- Turns on a painting robot's base and carries its shoulder; 300 a year.
- Datum: J1 axis, at the J1 reducer's top face. The arm hangs on the near side.
- J1 reducer: pilot 200 mm, M10 screws from below on a 233 mm circle.
- On its axis: 180 mm gear up to +44, bearing 90 × 10 at +52, seal 75 × 8 at +65, cable tube 60 mm to +84.
- J1 motor: 111 mm to the far side, face at +89, shaft down.
- J2 axis: 170 ahead, +238.6. Reducer face 32 to the near side, pilot 198, twelve M10 on 220. Motor face 25 to the far side.
- Both motors: pilot 110, four M8 on 145.
- J2 stop blocks on the reducer's plane: 12 mm dowels 147 below J2 and 14 ahead of it, and 158 behind with 34 below.
- J1 stop pin: 28 mm spigot, M16, 152 ahead.
- Conduit plate: near side, face at 52, centre at +120, four M5 at 114 × 38.
- Two lead clamps, 16 long, 36 high and 16 deep: far side, 68 ahead and 68 behind, at +126, each held by an M5 through a 2 mm cover.
- Paint-valve brackets: two M10, near side, face at 175, 67 ahead and 67 behind, at +16.
- Peaks: J1 2450 N m, J2 2600 N m, stops 18 kN.
- Grease inside, overspray outside.

Two gear rooms, a cable way and faces on four sides make this a casting. At 300 a year that means sand, with one core for the J1 gear room and cable way and another for the J2 room.

I choose ductile iron. The stop blocks' dowels pass each blow straight into the casting, and mass this close to J1 adds little inertia. Iron also gives good threads: the J2 reducer's M10 × 30 screws pass its 16 mm flange and engage 14 mm.

A drum of 124 mm radius surrounds the gear room of 95 mm. From it rises an upright wall 52 mm thick, which ends in a hub of 130 mm radius round J2. Pockets from both sides lighten the wall and leave 15 mm where they overlap. The J1 motor stands on a lobe on the far side.

Outside faces have 1.5 degrees of draft, and machined ones 3 mm of stock. On the J1 reducer's and J1 motor's faces the draft makes that 1.4 to 5.8 mm. At 1.4 mm a sand casting may not clean up, so the pattern must stand 2 mm prouder on both faces, which leaves at least 3.4 mm. The bearing's seat is 0.6 mm deeper than the bearing, so its outer ring can float. Recesses round both motor pilots hold O-rings.

CAD program (CadQuery, mm):

```python
"""Turret. The origin lies on the J1 axis at floor level, 256 below the brief's datum; x points to the rear, y up and z to the near side."""

import math
import cadquery as cq

SHOULDER_AHEAD, SHOULDER_HIGH = 170, 494.6
HERE = cq.Location()
FLIP = cq.Location((0, 0, 0), (1, 0, 0), 180)
RADIAL = cq.Location(cq.Plane.named("YZ"))
UPRIGHT = cq.Location((0, 0, 0), (1, 0, 0), -90)  # the floor's frame, as the turret has it
J2 = cq.Location((-SHOULDER_AHEAD, SHOULDER_HIGH, 0))
DRAFT = math.tan(math.radians(1.5))
STOCK = 3  # on cast faces that are machined
LEAD = 0.6  # lead-in chamfer of seats and spigots
PITCH = {5: 0.8, 8: 1.25, 10: 1.5, 16: 2}
POINT = math.tan(math.radians(20))  # cone of a 140 degree drill
JIG_POINT = math.tan(math.radians(31))  # and of the drill press's 118 degree one
PLUG_THREAD = 10
ZERO_HOLE = (4, 6)  # each axis has a reamed hole on either side of its joint; a two-pin gauge enters both at zero


def polar(r, angle):
    return r * math.cos(math.radians(angle)), r * math.sin(math.radians(angle))


def circle_of(count, diameter, first=0):
    return tuple(polar(diameter / 2, first + 360 * k / count) for k in range(count))


def spin(angle):
    return cq.Location((0, 0, 0), (0, 0, 1), angle)


def solids(*parts):
    """Several solids on one stack, to be joined or cut together."""
    return cq.Workplane().newObject(parts)


def corner_points(profile):
    """The corners of a half section (r, z) or (r, z, chamfer)."""
    points = []
    for before, (r, z, *chamfer_size), after in zip(profile[-1:] + profile[:-1], profile, profile[1:] + profile[:1]):
        for other in (before, after) if chamfer_size else ():
            share = chamfer_size[0] / math.dist((r, z), other[:2])
            points.append((r + (other[0] - r) * share, z + (other[1] - z) * share))
        points += [] if chamfer_size else [(r, z)]
    return points


def turned(profile, at=HERE):
    return cq.Workplane("XZ").polyline(corner_points(profile)).close().revolve(360, (0, 0, 0), (0, 1, 0)).val().moved(at)


def rod(d, z0, z1, at=HERE):
    return cq.Solid.makeCylinder(d / 2, abs(z1 - z0), cq.Vector(0, 0, min(z0, z1))).moved(at)


def block(x0, x1, y0, y1, z0, z1):
    return cq.Solid.makeBox(x1 - x0, y1 - y0, z1 - z0, cq.Vector(x0, y0, z0))


def seat(steps, at=HERE):
    """A stepped bore, from its mouth inward: the mouth's z, then (diameter, floor) for each step. The mouth has a lead-in."""
    z, *steps = steps
    way, r = math.copysign(1, steps[0][1] - z), steps[0][0] / 2
    profile = [(0, z - way), (r + LEAD, z - way), (r + LEAD, z)]
    z += way * LEAD
    for d, floor in steps:
        profile += [(d / 2, z), (d / 2, floor)]
        z = floor
    return turned(profile + [(0, z)], at)


def corners(*points):
    """The corner circles (x, y, r) of a polygon (x, y, r) that runs anticlockwise; a hollow corner's r comes out negative."""
    circles = []
    for a, (x, y, r), b in zip(points[-1:] + points[:-1], points, points[1:] + points[:1]):
        u = cq.Vector(a[0] - x, a[1] - y, 0).normalized()
        v = cq.Vector(b[0] - x, b[1] - y, 0).normalized()
        centre = cq.Vector(x, y, 0) + (u + v) * (r / abs(u.cross(v).z))
        circles.append((centre.x, centre.y, math.copysign(r, v.cross(u).z)))
    return circles


def oblong(x0, x1, y0, y1, r):
    return corners((x0, y0, r), (x1, y0, r), (x1, y1, r), (x0, y1, r))


def band(circles, inset=0, z=0):
    """The outline of a band laid anticlockwise round circles (x, y, r), drawn in by inset."""
    if len(circles) == 1:
        x, y, r = circles[0]
        return cq.Wire.makeCircle(r - inset, cq.Vector(x, y, z), cq.Vector(0, 0, 1))
    normals = []
    for (x, y, r), (x1, y1, r1) in zip(circles, circles[1:] + circles[:1]):
        angle = math.atan2(y1 - y, x1 - x) - math.acos((r - r1) / math.hypot(x1 - x, y1 - y))
        normals.append(cq.Vector(math.cos(angle), math.sin(angle), 0))
    arcs = []
    for (x, y, r), m, n in zip(circles, normals[-1:] + normals[:-1], normals):
        kept = max(r - inset, min(r, 3)) if r > 0 else r - inset
        centre = cq.Vector(x, y, z) - (m + n) * ((kept - r + inset) / (1 + m.dot(n)) if kept > r - inset else 0)
        arcs.append((centre + m * kept, cq.Vector(-m.y, m.x, 0), centre + n * kept))
    edges = []
    for (a, way, b), (c, *_) in zip(arcs, arcs[1:] + arcs[:1]):
        edges += [cq.Edge.makeTangentArc(a, way, b), cq.Edge.makeLine(b, c)]
    return cq.Wire.assembleEdges(edges)


def prism(circles, z0, z1, inset=0, at=HERE):
    return cq.Solid.extrudeLinear(band(circles, inset, z0), [], cq.Vector(0, 0, z1 - z0)).moved(at)


def slab(circles, *levels, edge=0, inset=0, at=HERE):
    """A cast body that is widest at the first level and drafted toward one or two others, where its edges are rounded."""
    wide, *ends = levels
    solid = cq.Solid.makeLoft([band(circles, inset + abs(z - wide) * DRAFT, z) for z in sorted(levels)], True)
    if edge:
        solid = solid.fillet(edge, [e for e in solid.Edges() if any(abs(e.Center().z - z) < 1e-4 for z in ends)])
    return solid.moved(at)


def tapped(size, length, points, head, face, at=HERE, through=0, fine=0):
    """Tapped holes for a group of screws: M size, length, places, the z under the heads and the z of the tapped face.

    through is the thickness of the tapped wall, where the thread goes through it; fine is the pitch, where it is not the coarse one.
    """
    pitch = fine or PITCH[size]
    thread = through or math.ceil(length - abs(head - face) + 1.5 * pitch)
    drilled = thread + math.ceil(2 * pitch)
    r, core = size / 2, (size - pitch) / 2
    end = [] if through else [(core, -thread), (core, -drilled)]
    tip = -through if through else -drilled - core * POINT
    profile = [(0, 0.01), (r, 0.01), (r, -thread), *end, (0, tip)]
    way = HERE if head >= face else FLIP
    return [turned(profile, at * cq.Location((x, y, face)) * way) for x, y in points]


def reamed(d, points, face, floor, at=HERE):
    """Blind dowel holes; the drill goes 1 deeper than the reamer."""
    way, core = math.copysign(1, floor - face), d / 2 - 0.1
    profile = [(0, face - way * 0.01), (d / 2, face - way * 0.01), (d / 2, floor), (core, floor), (core, floor + way), (0, floor + way * (1 + core * POINT))]
    return [turned(profile, at * cq.Location((x, y, 0))) for x, y in points]


def outward(angle, r, z):
    """A frame on a round face, with +z pointing out of it."""
    return spin(angle) * cq.Location((r, 0, z)) * RADIAL


def jig_hole(d, deep, at):
    return turned([(0, 1), (d / 2, 1), (d / 2, -deep), (0, -deep - d / 2 * JIG_POINT)], at)


def plugged(size, at, deep):
    """A way that is drilled so deep from the face at, and shut by a taper plug of pitch 1."""
    return jig_hole(size - 1, deep, at).fuse(rod(size, -PLUG_THREAD, 1, at))


BIG_SERVO_PILOT = 110
BIG_SERVO_BOLTS = (8, 25, circle_of(4, 145, 45), -13, 0)
J2_UNIT_CASE, J2_UNIT_SEAT = 198, 32
J2_UNIT_BOLTS = (10, 30, circle_of(12, 220, 15), 48, J2_UNIT_SEAT)
J1_PILOT = 200
J1_LOW = 200
J1_HIGH = 256
J1_CASE_BOLTS = (10, 70, tuple(p for p in circle_of(16, 233) if p[1] < 116), J1_LOW, J1_HIGH)  # none under the pinion
J1_MODULE, J1_PINION_TEETH, J1_WHEEL_TEETH = 2, 23, 88
J1_CENTRES = J1_MODULE * (J1_PINION_TEETH + J1_WHEEL_TEETH) / 2
J1_MOTOR_PAD = 345
J2_MOTOR_PAD = -25
J1_MOTOR = UPRIGHT * cq.Location((0, J1_CENTRES, J1_MOTOR_PAD)) * FLIP
J2_MOTOR = J2 * cq.Location((0, 0, J2_MOTOR_PAD)) * spin(-90)
STOP_DOWEL, STOP_DOWEL_DEEP = 12, 13  # the stops' dowels take the blow, and are shut in between two blind holes
J1_ZERO_WAY = 145
DRUM_R, DRUM_TOP, RIM_R, RIM_TOP = 124, 334, 133, 272
HUB_R, WALL_NEAR, WALL_FAR = 130, 30, -22
WALL = [(-170, 259, 8), (-60, 262, 8), (104, 325, 10), (108, 358, 14), (52, 440, 22), (-SHOULDER_AHEAD, SHOULDER_HIGH, HUB_R)]
NEAR_POCKET, POCKET_WEB = corners((-204, 322, 6), (-172, 274, 6), (-129, 274, 6), (-129, 322, 6)), 14
FAR_POCKETS = (
    corners((-244, 402, 8), (-182, 308, 8), (-130, 308, 8), (-130, 346, 6), (-82, 346, 6), (-82, 402, 6)),
    corners((-84, 414, 8), (68, 414, 8), (-84, 574, 8)),
)
LUG, LUG_EYE = corners((-190, 615, 3), (-150, 615, 3), (-170, 668, 9)), (-SHOULDER_AHEAD, 638, 9)  # it reaches back to the parting
LOBE, LOBE_END = corners((-46, 257, 12), (46, 257, 12), (46, 296, 12), (74, 318, 10), (74, 352, 6), (-74, 352, 6), (-74, 318, 10), (-46, 296, 12)), -182
PORT_FACE, PORT_HIGH, PORT_PLATE = 52, 376, 6
PORT_BLOCK, PORT_WINDOW, HOOD_WINDOW = oblong(-68, 68, 325, 411, 8), oblong(-46, 46, 350, 400, 12), oblong(-46, 46, 358, 397, 12)
PORT_BOLTS = (5, 16, tuple((x, PORT_HIGH + y) for x in (-57, 57) for y in (-19, 19)), PORT_FACE + PORT_PLATE, PORT_FACE)
LEAD_CLAMP = (16, 36, 16)
LEAD_HIGH = 382
HOOD_HALF, HOOD_LOW, HOOD_TOP, HOOD_FACE, LEAD_COVER = 76, 347, 410, WALL_FAR - LEAD_CLAMP[2], 2  # round the far window: the clamps fill its slot and a plate shuts it
LEAD_CLAMP_PLAY = 0.3
LEAD_SLOT = tuple(LEAD_HIGH + way * (LEAD_CLAMP[1] + LEAD_CLAMP_PLAY) / 2 for way in (-1, 1))
LEAD_CLAMP_BOLTS = (5, 30, ((68, 0), (-68, 0)), LEAD_CLAMP[2] + LEAD_COVER, 0, cq.Location((0, LEAD_HIGH, WALL_FAR)) * FLIP)
J1_PAD_START = HOOD_FACE - 7
BRACKET_BOSS, BRACKET_END = 13, 175  # they carry the user's paint valves; the robot is lifted in slings
BRACKET_POINTS = ((-67, RIM_TOP), (67, RIM_TOP))
BRACKET_HOLES = (10, 12, BRACKET_POINTS, BRACKET_END, BRACKET_END)
GEAR_ROOM_R, GEAR_ROOM_TOP = 95, 308
J1_SEAT = (J1_HIGH, (J1_PILOT, 265), (196, 275))
CENTRE_BEARING, CENTRE_FLOAT = (70, 90, 10), 0.6  # the reducer locates the centre gear, so this bearing's outer ring floats
J1_TOP_SEAT = (GEAR_ROOM_TOP, (CENTRE_BEARING[1], GEAR_ROOM_TOP + CENTRE_BEARING[2] + CENTRE_FLOAT), (82, 321), (75, 329), (63, 356))  # centre gear's bearing, lip seal, cable tube
BIG_RECESS = (115.4, 1.5)  # round the pilots of both large motors
J1_MOTOR_SEAT = (BIG_RECESS[1], (BIG_SERVO_PILOT, 7), (56, 20))
J2_MOTOR_SEAT = J1_MOTOR_SEAT[:2]
J2_SEAT = (J2_UNIT_SEAT, (J2_UNIT_CASE, 7), (128, -10), (BIG_SERVO_PILOT, J2_MOTOR_PAD - 5))
J2_PAD_R = 124
BUFFER_AT, PIN_SPIGOT, PIN_SUNK = -152, 28, 12  # J1's stop pin stands in a bored seat
BUFFER_SEAT = (J1_HIGH, (PIN_SPIGOT, J1_HIGH + PIN_SUNK))
HEAD_SUNK = 8  # half of the screw's head stands out under J1's pin
BUFFER_BOLT = (16, 80, ((BUFFER_AT, 0),), J1_LOW + HEAD_SUNK, J1_HIGH + PIN_SUNK)
DOG_AT = 146
J2_PAD = (30, 30, 40)
REAR_STOP = J2 * spin(-77)
J2_STOP_TOP, J2_STOP_PAD = 80, corners((-236, 378, 6), (-236, 346, 8), (-176, 326, 30), (-122, 340, 6), (-122, 378, 6))
J2_STOP_BOLTS, J2_STOP_DOWEL = (10, 55, ((-162, 350), (-134, 357)), J2_STOP_TOP - 11, J2_UNIT_SEAT), ((-184, 348),)
REAR_STOP_OUTLINE = oblong(J2_PAD[0], 97, DOG_AT - 18, DOG_AT + 18, 3)  # behind the upper arm
REAR_STOP_BOLTS, REAR_STOP_DOWEL = (10, 55, ((53, DOG_AT), (85, DOG_AT)), J2_STOP_TOP - 11, J2_UNIT_SEAT), ((69, DOG_AT),)
J2_DRAIN = (10, J2 * cq.Location((-22, -76, WALL_FAR)) * FLIP, J2_SEAT[1][1] - WALL_FAR + 1)
TURRET_ZERO = [UPRIGHT * outward(J1_ZERO_WAY, RIM_R, 263), J2 * outward(180, HUB_R, 14)]
DRUM_PLUG_HIGH, DRUM_PLUG_FACE, DRUM_PLUG_SINK = 296, DRUM_R - 2, 18


def turret_form():
    low = J1_HIGH - 5
    drum = turned([(0, low), (RIM_R, low), (RIM_R, RIM_TOP, 2), (DRUM_R, RIM_TOP + 5), (DRUM_R, DRUM_TOP, 3), (40, DRUM_TOP + 8), (0, DRUM_TOP + 8)], UPRIGHT)
    bosses = [
        slab(oblong(x - BRACKET_BOSS, x + BRACKET_BOSS, y - BRACKET_BOSS, y + BRACKET_BOSS, 7), 80, BRACKET_END + STOCK)
        for x, y in BRACKET_POINTS
    ]
    return (
        cq.Workplane(obj=drum)
        .union(solids(slab(WALL, 0, WALL_FAR, WALL_NEAR, edge=4)))
        .cut(solids(slab(NEAR_POCKET, WALL_NEAR + 1, POCKET_WEB, edge=3), *(slab(pocket, WALL_FAR - 1, -1, edge=4) for pocket in FAR_POCKETS)))
        .union(solids(slab([(0, 0, J2_PAD_R)], WALL_NEAR - 5, J2_UNIT_SEAT + STOCK, at=J2), slab(J2_STOP_PAD, 0, J2_UNIT_SEAT + STOCK)))
        .union(solids(slab(REAR_STOP_OUTLINE, WALL_NEAR - 5, J2_UNIT_SEAT + STOCK, inset=-2, at=REAR_STOP)))
        .union(solids(slab(oblong(-68, 68, -68, 68, 14), WALL_FAR + 5, J2_MOTOR_PAD - STOCK, at=J2)))
        .union(solids(slab(LOBE, 0, LOBE_END, edge=2), slab(PORT_BLOCK, 0, PORT_FACE + STOCK), slab(LUG, 0, WALL_NEAR - 2, edge=2)))
        .union(solids(slab(oblong(-HOOD_HALF, HOOD_HALF, DRUM_TOP - 4, HOOD_TOP, 4), WALL_FAR + 5, HOOD_FACE - STOCK)))
        .union(solids(*bosses))
    )


def turret_rooms():
    """The gear room with the cable way above it, and the room of the J2 reducer."""
    gear_room = turned([(0, 205), (GEAR_ROOM_R, 205), (GEAR_ROOM_R, GEAR_ROOM_TOP, 4), (28, GEAR_ROOM_TOP), (28, 370), (0, 370)], UPRIGHT)
    lower = (
        cq.Workplane(obj=gear_room)
        .union(solids(rod(60, 270, 328, UPRIGHT * cq.Location((0, J1_CENTRES, 0))), block(-26, 26, 271, GEAR_ROOM_TOP - 5, -J1_CENTRES, -60)))
        .union(solids(slab(PORT_WINDOW, 0, PORT_FACE + 25), slab(HOOD_WINDOW, 0, HOOD_FACE - 22)))
    )
    z = J2_UNIT_SEAT
    upper = turned([(0, z + 35), (94, z + 35), (96, 10), (61, 10), (60.5, -7), (52, -7), (50.5, J2_MOTOR_PAD - 35), (0, J2_MOTOR_PAD - 35)], J2)
    return lower.val(), upper


turret = turret_form().cut(solids(*turret_rooms()))

# machined faces
turret = (
    turret
    .cut(solids(block(-250, 250, 200, J1_HIGH, -250, 250), block(-80, 80, J1_MOTOR_PAD, 356, LOBE_END - 5, J1_PAD_START)))
    .cut(solids(block(-80, 80, HOOD_LOW, HOOD_TOP + 2, J1_PAD_START - 1, HOOD_FACE), block(-80, 80, *LEAD_SLOT, HOOD_FACE, WALL_FAR)))
    .cut(solids(rod(2 * J2_PAD_R + 2, J2_UNIT_SEAT, 40, J2), prism(J2_STOP_PAD, J2_UNIT_SEAT, 40), rod(210, J2_MOTOR_PAD - 5, J2_MOTOR_PAD, J2)))
    .cut(solids(
        block(-75, 75, 345, 420, PORT_FACE, 60),
        block(-90, 90, 250, 290, BRACKET_END, 190),
        prism(REAR_STOP_OUTLINE, J2_UNIT_SEAT, J2_UNIT_SEAT + 8, inset=-3, at=REAR_STOP),
    ))
)

# bored seats
turret = (
    turret
    .cut(solids(
        seat(J1_SEAT, UPRIGHT),
        seat(J1_TOP_SEAT, UPRIGHT),
        seat(J1_MOTOR_SEAT, J1_MOTOR),
        seat(J2_SEAT, J2),
        seat(BUFFER_SEAT, UPRIGHT * cq.Location((BUFFER_AT, 0, 0))),
    ))
    .cut(solids(seat(J2_MOTOR_SEAT, J2_MOTOR), *(rod(BIG_RECESS[0], -1, BIG_RECESS[1], at) for at in (J1_MOTOR, J2_MOTOR))))
)

# screw, dowel and gauge holes
turret = (
    turret
    .cut(solids(*tapped(*J1_CASE_BOLTS, at=UPRIGHT), *tapped(*BUFFER_BOLT, at=UPRIGHT), *tapped(*BIG_SERVO_BOLTS, at=J1_MOTOR)))
    .cut(solids(
        *tapped(*J2_UNIT_BOLTS, at=J2),
        *tapped(*BIG_SERVO_BOLTS, at=J2_MOTOR),
        *tapped(*J2_STOP_BOLTS),
        *tapped(*PORT_BOLTS),
        *tapped(*BRACKET_HOLES),
    ))
    .cut(solids(
        *tapped(*REAR_STOP_BOLTS, at=REAR_STOP),
        *tapped(*LEAD_CLAMP_BOLTS),
        plugged(*J2_DRAIN),
        *(jig_hole(*ZERO_HOLE, at) for at in TURRET_ZERO),
    ))
    .cut(solids(
        *reamed(STOP_DOWEL, J2_STOP_DOWEL, J2_UNIT_SEAT, J2_UNIT_SEAT - STOP_DOWEL_DEEP),
        *reamed(STOP_DOWEL, REAR_STOP_DOWEL, J2_UNIT_SEAT, J2_UNIT_SEAT - STOP_DOWEL_DEEP, REAR_STOP),
    ))
    .cut(solids(
        rod(DRUM_PLUG_SINK, DRUM_PLUG_FACE, DRUM_R + 1, cq.Location((0, DRUM_PLUG_HIGH, 0))),
        *tapped(10, 8, ((0, DRUM_PLUG_HIGH),), DRUM_PLUG_FACE, DRUM_PLUG_FACE, through=DRUM_R - GEAR_ROOM_R, fine=1),
        rod(LUG_EYE[2], -1, WALL_NEAR, cq.Location((LUG_EYE[0], LUG_EYE[1], 0))),
    ))
)

result = turret
```
